- 8.5 million a year are needed: 17 in each of 500,000 wheel-hub bearings.
- The roller carries load between two straight conical raceways, at 10.04° and 14.04° to the bearing axis. Both start from one apex on that axis, the datum for all distances here.
- A rib on the inner raceway, meeting it 116.72 mm from the apex, stops the large end. The rib face slopes 10.7° from square to the bearing axis. It is usable from 21.2 to 22.8 mm radius and lies 114.66 mm along the bearing axis at 21.83 mm radius.
- Along the roller's own axis, a cage pocket leaves room from 105.1 to 116.9 mm.
- Load: 1.34 kN in running, with 94 N against the rib, sliding in grease; 6.2 kN in a kerb strike.
- The raceways may tilt 2 arc minutes to each other.
- Up to 120 °C.

Raceways 4° apart give a half-taper of 2°, and the rib's position sets the large end at 8.15 mm. A length of 11.4 mm uses the pocket and leaves it some float.

Two minutes of tilt moves a roller end by about 3 µm. The side is therefore an arc that drops 9 µm at each end, which keeps the load off the corners.

The large end slides on the rib, so it is a sphere. Its 110 mm radius is a little shorter than the distance to the apex. It touches the rib at 21.8 mm radius, inside the usable band, with room for an oil wedge round the contact.

At millions a year, cold heading from wire wastes least. It asks for rounded corners, 0.7 mm at the large end and 0.6 mm at the small, since sharp ones do not fill. The steel is 100Cr6, hardened to 61 HRC for the strikes. The side and large end are then ground and honed; the flat small end does no work and stays as headed and tumbled.

CAD program (FreeCAD, mm):

```python
"""Roller, upright on its own axis Z: its side starts at the large end at z = 0, and the apex is at z = 116.65."""

from math import cos, radians, sin, sqrt, tan
import FreeCAD as App
import Part
from FreeCAD import Vector

WIDTH = 17.25
CUP_THROAT = 49.99
CUP_ANGLE = 14 + 2 / 60 + 10 / 3600
ROLLER_LENGTH = 11.4
LARGE_CORNER = 0.7
SMALL_CORNER = 0.6
TAPER = 2
CROWN = 0.009  # drop of the side at each end, which keeps the load off the corners
END_SPHERE = 110  # radius of the large end, 94% of its distance from the apex
THRUST_RIB_WIDTH = 2.3
CONE_ANGLE = CUP_ANGLE - 2 * TAPER
APEX = WIDTH + CUP_THROAT / 2 / tan(radians(CUP_ANGLE))  # above the cone's back face
RACEWAY_LENGTH = (APEX - THRUST_RIB_WIDTH) / cos(radians(CONE_ANGLE))  # from the apex to the thrust rib
ROLLER_D = 2 * RACEWAY_LENGTH * sin(radians(TAPER))
END_BULGE = END_SPHERE - sqrt(END_SPHERE**2 - (ROLLER_D / 2) ** 2)


def roller_radius(z):
    return ROLLER_D / 2 - z * tan(radians(TAPER)) - CROWN * (2 * z / ROLLER_LENGTH - 1) ** 2


def toward(start, target, distance):
    return start + (target - start).normalize() * distance


def arc(center, start, end):
    """The shorter arc from start to end."""
    middle = toward(center, (start + end) * 0.5, (start - center).Length)
    return Part.Arc(start, middle, end).toShape()


pole = Vector(0, 0, -END_BULGE)
top = Vector(0, 0, ROLLER_LENGTH)
large, middle, small = [Vector(roller_radius(z), 0, z) for z in (0, ROLLER_LENGTH / 2, ROLLER_LENGTH)]

side = Part.Circle(large, middle, small)
side_center, side_radius = side.Center, side.Radius
end_radius = (large.x**2 + END_BULGE**2) / (2 * END_BULGE)  # square to the axis at the pole, and through large
end_center = pole + Vector(0, 0, end_radius)

# The large corner's centre lies LARGE_CORNER inside both the end and the side
from_end = end_radius - LARGE_CORNER
from_side = side_radius - LARGE_CORNER
between = side_center - end_center
distance = between.Length
along = (from_end**2 - from_side**2 + distance**2) / (2 * distance)
direction = between * (1 / distance)
across = direction.cross(Vector(0, 1, 0))
large_center = end_center + direction * along + across * sqrt(from_end**2 - along**2)
large_start = toward(end_center, large_center, end_radius)
large_end = toward(side_center, large_center, side_radius)

# The small corner's centre lies SMALL_CORNER inside both the side and the flat end
small_z = ROLLER_LENGTH - SMALL_CORNER
small_x = side_center.x + sqrt((side_radius - SMALL_CORNER) ** 2 - (small_z - side_center.z) ** 2)
small_center = Vector(small_x, 0, small_z)
small_start = toward(side_center, small_center, side_radius)
small_end = Vector(small_x, 0, ROLLER_LENGTH)

section = Part.Face(
    Part.Wire(
        [
            arc(end_center, pole, large_start),
            arc(large_center, large_start, large_end),
            arc(side_center, large_end, small_start),
            arc(small_center, small_start, small_end),
            Part.LineSegment(small_end, top).toShape(),
            Part.LineSegment(top, pole).toShape(),
        ]
    )
)

roller = section.revolve(Vector(0, 0, 0), Vector(0, 0, 1), 360)

result = roller
Part.show(result)
```
